- The sliding upper part of a scooter's stem; it carries the handlebar. 60,000 a year.
- It slides in a bush with a 23.2 mm bore, 57.5 mm long, that stands on an outer tube with a 27 mm bore. A key 5.8 mm wide at the rear of the bush, its face 9.2 mm from the axis, must stop the bar from turning.
- Along its front lies a toothed rack, 10 mm wide and 4.6 mm thick, with its face 10.2 mm from the axis.
- The handlebar joint takes in the top 32 mm; a 6 mm buffer ring sits below it.
- Travel is 120 mm, with at least 75 mm left inside the outer tube at full height.
- At worst 200 N acts fore or aft, 170 mm above the bush, and 500 N downward.
- Rain, and scratches from sliding.

Rack and key both need a constant recess along the whole length, which makes this an extrusion. The profile is 23 mm across with a 1.5 mm wall that follows a 10.2 mm channel in front and a 6 mm keyway behind. The rack then lies inside the round outline and passes through the bush.

The length adds up from the top: 32 mm in the joint, 6 for the ring, 120 of travel, 57.5 in the bush and 79.5 of overlap, 295 mm in all.

At the bush, 200 N x 170 mm is 34 Nm. The section modulus is about 460 mm³, so the stress is 74 MPa, well inside 6061-T6.

After sawing it is drilled in a jig: six 5 mm holes in the channel floor for the rack's pegs, two for rivets at the top, and two cross bores near the foot for a stop pin and a guide plug. Anodising protects the sliding surface.

The part in CadQuery (millimetres):

```python
"""Inner tube."""

import cadquery as cq

INNER_D = 23
TUBE_WALL = 1.5
BAR_Z = 624
RIVET_HOLE = 4.1
STEM_RIVETS = (-21, -36)
INNER_Z, INNER_L = 317, 295
CHANNEL_W, CHANNEL_Y, KEY_W, KEY_Y = 10.2, -5.6, 6, 9
PLUG_PIN_Z = 8
PLUG_PIN_D = 4
STOP_PIN_Z = 77
STOP_PIN_D = 5
STRIP_PEG_D = 5
STRIP_PEGS = range(90, 266, 35)


def inner_profile(wall=0):
    """The extrusion's outside, or with wall its void: a channel in front for the strip, a keyway behind."""
    channel = (
        cq.Workplane("XY")
        .center(0, CHANNEL_Y + wall - 5)
        .rect(CHANNEL_W + 2 * wall, 10)
        .extrude(INNER_L)
    )
    keyway = (
        cq.Workplane("XY")
        .center(0, KEY_Y - wall + 5)
        .rect(KEY_W + 2 * wall, 10)
        .extrude(INNER_L)
    )
    return (
        cq.Workplane("XY")
        .circle(INNER_D / 2 - wall)
        .extrude(INNER_L)
        .cut(channel)
        .cut(keyway)
        .edges("|Z")
        .filter(lambda e: abs(e.Center().y) > 1)
        .fillet(0.4)
    )


strip_pegs = (
    cq.Workplane("XZ")
    .pushPoints([(0, z) for z in STRIP_PEGS])
    .circle(STRIP_PEG_D / 2)
    .extrude(INNER_D)
)
stem_rivets = (
    cq.Workplane("XZ")
    .pushPoints([(0, BAR_Z + z - INNER_Z) for z in STEM_RIVETS])
    .circle(RIVET_HOLE / 2)
    .extrude(-INNER_D)
)
stop_pin = (
    cq.Workplane("XZ")
    .center(0, STOP_PIN_Z)
    .circle(STOP_PIN_D / 2)
    .extrude(INNER_D, both=True)
)
plug_pin = (
    cq.Workplane("YZ")
    .center(0, PLUG_PIN_Z)
    .circle(PLUG_PIN_D / 2 + 0.05)
    .extrude(15, both=True)
)

result = (
    inner_profile()
    .cut(inner_profile(TUBE_WALL))
    .cut(strip_pegs)
    .cut(stem_rivets)
    .cut(stop_pin)
    .cut(plug_pin)
)
```
